- In a robot's drive, one chain brings power to the near wheel axle, and a second takes it on to the far one. This part links both chains to the near axle.
- Both are 08B chains: pitch 12.7, roller 8.51, 17 mm over the pins, plates 11.8 high.
- Datum: the inboard end face. First chain's middle at 3.6 mm, second's at 24.4 mm.
- Tooth counts: 19 for the first chain (the motor's sprocket has 14), 17 for the second (the far axle has 17).
- Axle: 25 mm, with a key 8 x 7 x 20, 4 mm deep in the shaft. A nut clamps the part between faces 28 mm apart.
- Peak loads: 74 N m; pulls of 1,900 N and 2,100 N.
- Oiled by hand from a can; grit, frequent reversing. 400 a year.

Frequent reversing works on every joint between the two rows, so both are cut from one piece with one keyway. I take C45, turned, with milled teeth and a broached keyway, then hardened against grit.

The piece is 28 mm long, and the rows lie flush with its ends. Each row is 7.2 mm wide, with bevelled tips that lead the chain on. The outside diameters are 82.4 mm for 19 teeth and 73.6 mm for 17. The rows' middles are 20.8 mm apart, so the chains' pins pass with 3.8 mm between them.

The core between the rows is 44 mm across. The second chain's plates reach in to a radius of 28.1 mm, so they clear it by 6.1 mm, and 6.2 mm of metal stays above the keyway.

At 74 N m the key pushes with 5.9 kN. Over its 12 mm straight length and 3 mm height in the bore, that is about 165 MPa.

The part in CadQuery (millimetres):

```python
"""Double sprocket. On the near axle. Origin: the inboard end face, beside the teeth of the first (short) chain; the second is the long one."""

import math
import cadquery as cq

BEARING_BORE = 25
WHEEL_KEY_TOP = 3.3
WHEEL_KEY = (8, 7, 20, 4)
PITCH, ROLLER, TOOTH_W = 12.7, 8.51, 7.2
DRIVEN_TEETH = 19
AXLE_TEETH = 17
DRIVEN_OD = 82.4
AXLE_OD = 73.6
DOUBLE_HUB_D = 44
TOOTH_BEVEL = (3, 1)  # radial, axial
SPROCKET_IN, SPROCKET_L = 119, 28
SPROCKET_END = SPROCKET_IN + SPROCKET_L
SHORT_OUT, LONG_OUT = SPROCKET_IN + TOOTH_W / 2, SPROCKET_END - TOOTH_W / 2


def polar(r, degrees):
    return r * math.cos(math.radians(degrees)), r * math.sin(math.radians(degrees))


def pitch_r(teeth):
    return PITCH / 2 / math.sin(math.pi / teeth)


def tooth_gap(teeth, od):
    """One side of an ISO 606 tooth gap that lies on +x: the seat's floor, where seat and flank meet, the flank's middle, and its end beyond the tips."""
    seat, flank, p = 0.505 * ROLLER, 0.12 * ROLLER * (teeth + 2), pitch_r(teeth)
    c, s = polar(1, 70 - 45 / teeth)
    meet, centre = cq.Vector(p - seat * c, seat * s), cq.Vector(p - (seat + flank) * c, (seat + flank) * s)
    r = od / 2 + 0.3
    turn = math.atan2(centre.y, centre.x) - math.acos((centre.Length ** 2 + r ** 2 - flank ** 2) / (2 * centre.Length * r))
    tip = cq.Vector(r * math.cos(turn), r * math.sin(turn))
    middle = centre + ((meet + tip) * 0.5 - centre).normalized() * flank
    return [(p - seat, 0), *[(v.x, v.y) for v in (meet, middle, tip)]]


def tooth_gaps(teeth, od, at):
    floor, meet, middle, tip = tooth_gap(teeth, od)
    under = [(x, -y) for x, y in (meet, middle, tip)]
    gap = (
        cq.Workplane("XY", origin=(0, 0, at))
        .moveTo(*meet)
        .threePointArc(floor, under[0])
        .threePointArc(under[1], under[2])
        .lineTo(od / 2 + 2, -tip[1])
        .lineTo(od / 2 + 2, tip[1])
        .lineTo(*tip)
        .threePointArc(middle, meet)
        .close()
        .extrude(TOOTH_W, both=True)
        .val()
    )
    return cq.Workplane("XY").polarArray(0, 0, 360, teeth).eachpoint(lambda loc: gap.moved(loc))


def tooth_row(hub_d, od, at):
    """The section of one row of teeth, from the hub and back."""
    (radial, axial), low, high = TOOTH_BEVEL, at - TOOTH_W / 2, at + TOOTH_W / 2
    return [(hub_d / 2, low), (od / 2 - radial, low), (od / 2, low + axial), (od / 2, high - axial), (od / 2 - radial, high), (hub_d / 2, high)]


DOUBLE_ROWS = (SHORT_OUT - SPROCKET_IN, LONG_OUT - SPROCKET_IN)

bore = BEARING_BORE / 2
sprocket = (
    cq.Workplane("XZ")
    .polyline([
        (bore + 0.5, 0),
        *tooth_row(DOUBLE_HUB_D, DRIVEN_OD, DOUBLE_ROWS[0])[1:],
        *tooth_row(DOUBLE_HUB_D, AXLE_OD, DOUBLE_ROWS[1])[:-1],
        (bore + 0.5, SPROCKET_L), (bore, SPROCKET_L - 0.5), (bore, 0.5),
    ])
    .close()
    .revolve(360, (0, 0, 0), (0, 1, 0))
)
for teeth, od, at in zip((DRIVEN_TEETH, AXLE_TEETH), (DRIVEN_OD, AXLE_OD), DOUBLE_ROWS):
    sprocket = sprocket.cut(tooth_gaps(teeth, od, at))
keyway = cq.Workplane("XY").box(bore + WHEEL_KEY_TOP, WHEEL_KEY[0], SPROCKET_L, centered=(False, True, False))

result = sprocket.cut(keyway)
```
